- A one-armed horn that turns a micro servo's rotation into push and pull on a link wire. It comes loose in the bag, and the user fits it by hand.
- Shaft: 40 serrations, 4.7 mm over the crests, 0.18 mm deep and 3.1 mm long, down to a 4.95 mm journal. The servo's case lies 3.7 mm below the shaft's tip. The screw's hole in the tip is 1.7 mm wide and 4.5 mm deep.
- Screw: 2 x 4 mm, with a flange of 4.6 mm. It clamps the horn to the tip and needs at least 2.5 mm of thread in the shaft.
- Link wire 0.9 mm thick, in steps of 2 mm from 5 to 15 mm off the axis.
- Worst load: 0.18 N m, which is 12 N at the outermost hole.
- No rocking on the shaft; indoor use.
- 500,000 a year.

PA6 is tough and gives a little, which suits a socket that is pushed on by hand. The socket is moulded to be 0.03 mm tight on the serrations once the nylon has taken up moisture from the room, so the horn doesn't rock even before the screw is in. That moisture widens the socket by about 0.6%, or 0.03 mm, so it must come out of the mould that much tighter.

It is 2.5 mm deep, which leaves 0.6 mm above the journal and 1.2 mm above the servo's case. Above it a 0.9 mm web takes the clamping, and the screw still has 3.1 mm in the shaft. A recess of 4.8 mm sinks the screw's flange. The hub is 7 mm across, so about 1.2 mm of wall surrounds the socket.

The arm is 1.5 mm thick and tapers from 6 mm at the axis to 4 mm at the tip, as the bending does. At the hub's edge it is 5.5 mm wide: 12 N x 11.5 mm / 7.7 mm³ = 18 MPa, well within damp nylon. Six holes of 1 mm take the wire.

The serrated core holds the moulding in the moving half of the tool, and the gate is on the hub.

The part in CadQuery (millimetres):

```python
"""Single horn, drawn upside down: the socket looks up, the screw's recess down, and z = 0 is the face away from the servo."""

from math import atan2, cos, pi, sin, tan
import cadquery as cq

edge_r = 0.25
lead_in = 0.15
spline_d = 4.7  # the micro servo's standard spline
spline_depth, spline_teeth = 0.18, 40
hub_d, hub_h, arm_t, horn_web = 7, 4.2, 1.5, 0.9
horn_press = 0.03  # a horn is pushed on with 20 to 40 N, and doesn't rock
horn_socket_depth, horn_screw_hole_d, horn_recess_d = 2.5, 2.2, 4.8
link_hole_d, link_pitch, first_link = 1, 2, 5
single_arms = [(0, 15, 6, 4)]


def polar(r, angle):
    return r * cos(angle), r * sin(angle)


def serration(z, d, depth, count):
    """A spline or straight knurl, d over its crests."""
    points = [polar(d / 2 - depth * (k % 2), k * pi / count) for k in range(2 * count)]
    return cq.Workplane("XY").workplane(offset=z).polyline(points).close()


def spline(z, play=0):
    return serration(z, spline_d + play, spline_depth, spline_teeth)


arms = single_arms

web_z = hub_h - horn_socket_depth - horn_web
part = cq.Workplane("XY").circle(hub_d / 2).extrude(hub_h).faces(">Z").edges().fillet(edge_r)

for angle, length, root, tip in arms:
    lean = atan2(root - tip, 2 * length)
    x, y = length + tip / 2 * sin(lean), tip / 2 * cos(lean)
    arm = (
        cq.Workplane("XY")
        .moveTo(0, -y - x * tan(lean))
        .lineTo(x, -y)
        .threePointArc((length + tip / 2, 0), (x, y))
        .lineTo(0, y + x * tan(lean))
        .close()
        .pushPoints([(length - k * link_pitch, 0) for k in range(int((length - first_link) / link_pitch) + 1)])
        .circle(link_hole_d / 2)
        .extrude(arm_t)
    )
    part = part.union(arm.rotate((0, 0, 0), (0, 0, 1), angle))

socket_lead_in = cq.Solid.makeCone(
    spline_d / 2 - 2 * spline_depth,
    spline_d / 2 + lead_in,
    3 * lead_in,
    pnt=cq.Vector(0, 0, hub_h - 3 * lead_in),
)

result = (
    part.cut(spline(hub_h, -horn_press).extrude(-horn_socket_depth))
    .cut(cq.Workplane(obj=socket_lead_in))
    .cut(cq.Workplane("XY").circle(horn_recess_d / 2).extrude(web_z))
    .cut(cq.Workplane("XY").circle(horn_screw_hole_d / 2).extrude(hub_h))
)
```
